- Link between one leg of a tilting handlebar and the gripper plate below it; the gripper hangs on a pair.
- Datum: the flat lower end of the leg, on its axis. The leg is 16 mm across on one side and 18 mm on the other, and is joined for good.
- The gripper plate's top face is 35 mm below. It is 4 mm thick, with a 6.6 mm hole on the same axis.
- The plate must come off from below with one M6 screw and a hex key. Its nut, 11 mm across flats and 5 mm high, is held captive on your side.
- Load for each: half of 25 kg. With the load held on its side, 27 N·m of bending at the leg's end, about the line that joins the two legs.
- 120 a year.

The part has to bridge 35 mm and leave an open space for a captive nut. A short slice of rectangular hollow section, 35 x 20 mm, is already that shape: top wall for the leg, bottom wall for the plate, and two side walls between them.

The slice is 20 mm long, and its open ends face across the line that joins the legs. The bending then acts in the plane of the side walls, where they are strong: two walls of 2.5 x 20 mm have a modulus of 333 mm³, so 27 N·m give 81 MPa. S355 is well within that and welds to the leg.

Inside, the section is 15 mm wide, enough for the nut's 12.7 mm corners, and the open ends let it be put in and tacked. One 6.6 mm hole in the bottom wall takes the screw.

It is sawn off and drilled in a jig; no bending or milling is needed.

CAD program (build123d, mm):

```python
"""Stirrup. The origin is the middle of the section, 17.5 mm below the leg's end; z points up to the leg."""

from build123d import *

CLEAR = {3: 3.4, 4: 4.5, 5: 5.5, 6: 6.6, 8: 9, 10: 11}
STIRRUP = (20, 35)
STIRRUP_L = 20
STIRRUP_WALL = 2.5
Z = Vector(0, 0, 1)


def facing(point, way, x_way=None):
    """A place at point whose z axis looks along way."""
    return Location(Plane(origin=point, x_dir=x_way, z_dir=way))


def outline(corners):
    """A face through corners (x, y) or (x, y, radius), anticlockwise."""
    face = Face(Wire.make_polygon([c[:2] for c in corners]))
    for x, y, radius in (c for c in corners if len(c) > 2):
        face = face.fillet_2d(radius, [face.vertices().sort_by_distance((x, y, 0))[0]])
    return face


def half_section(points):
    """Points (radius, z) or (radius, z, fillet) as a face to revolve about the z axis."""
    return Plane.XZ * outline(points)


class Drilling(BasePartObject):
    """A hole down from each place, by its half section."""

    def __init__(self, points):
        super().__init__(Solid.revolve(half_section([(0, 0), *points]), 360, Axis.Z), mode=Mode.SUBTRACT)


def plain(d, depth):
    """A through hole, or one with a flat floor."""
    Drilling([(d / 2, 0), (d / 2, -depth), (0, -depth)])


def box_section(w, h, wall, r):
    with BuildSketch() as section:
        RectangleRounded(w, h, r)
        RectangleRounded(w - 2 * wall, h - 2 * wall, r - wall, mode=Mode.SUBTRACT)
    return section.sketch


with BuildPart() as stirrup:
    extrude(Plane.XZ * box_section(*STIRRUP, STIRRUP_WALL, STIRRUP_WALL + 1), amount=STIRRUP_L / 2, both=True)
    with Locations(facing((0, 0, -STIRRUP[1] / 2), -Z)):
        plain(CLEAR[6], STIRRUP_WALL)

result = stirrup.part
```
